- A pair of track rollers rocks on a pivot under a beam. This part ends the rocking at 10°, before a roller strikes the beam.
- Datum: the pivot's axis, at the beam's middle.
- Beam: underside 55 mm above the pivot, 120 mm wide, with corners of 8 mm radius.
- Rocker: two side plates, 8 mm thick, inner faces 60 mm either side of the middle. Their top edges follow lines that start 34 mm above the pivot and fall 14° toward each end; the peak between them is rounded.
- The pivot's lugs fill the beam's underside to 38 mm either way along the beam.
- Load: up to 5.9 kN on one roller, 115 mm from the pivot.
- Caked soil and stones all round.
- Needed: 200 a year, eight to a machine.

The simplest stop is a block across the beam that both side plates strike together. Tilted 10°, a plate's edge is 30 mm above the pivot at 46 mm out. A block 25 mm high that starts there meets it, and stands 8 mm clear of the lugs.

The lever multiplies the load: 5.9 × 115 / 46 = 14.7 kN, or 7.4 kN a plate. The block is 134 mm long, so it overlaps 7 of each plate's 8 mm. Its ends overhang the flat of the beam, and with 15 mm thickness they bend to about 54 MPa.

It is a plain rectangle, laser cut from S355 plate and welded on.

The model, in FreeCAD:

```python
"""Bogie stop. Across the beam's underside, which is z = 0."""

import FreeCAD as App
import Part
from FreeCAD import Vector

BOGIE_STOP_T = 15
BOGIE_STOP_H = 25
SIDE_PLATE_T = 8
BEAM_W = 120

half = BEAM_W / 2 + SIDE_PLATE_T - 1
stop = Part.makeBox(
    BOGIE_STOP_T, 2 * half, BOGIE_STOP_H,
    Vector(-BOGIE_STOP_T / 2, -half, -BOGIE_STOP_H),
)

result = stop
Part.show(result)
```
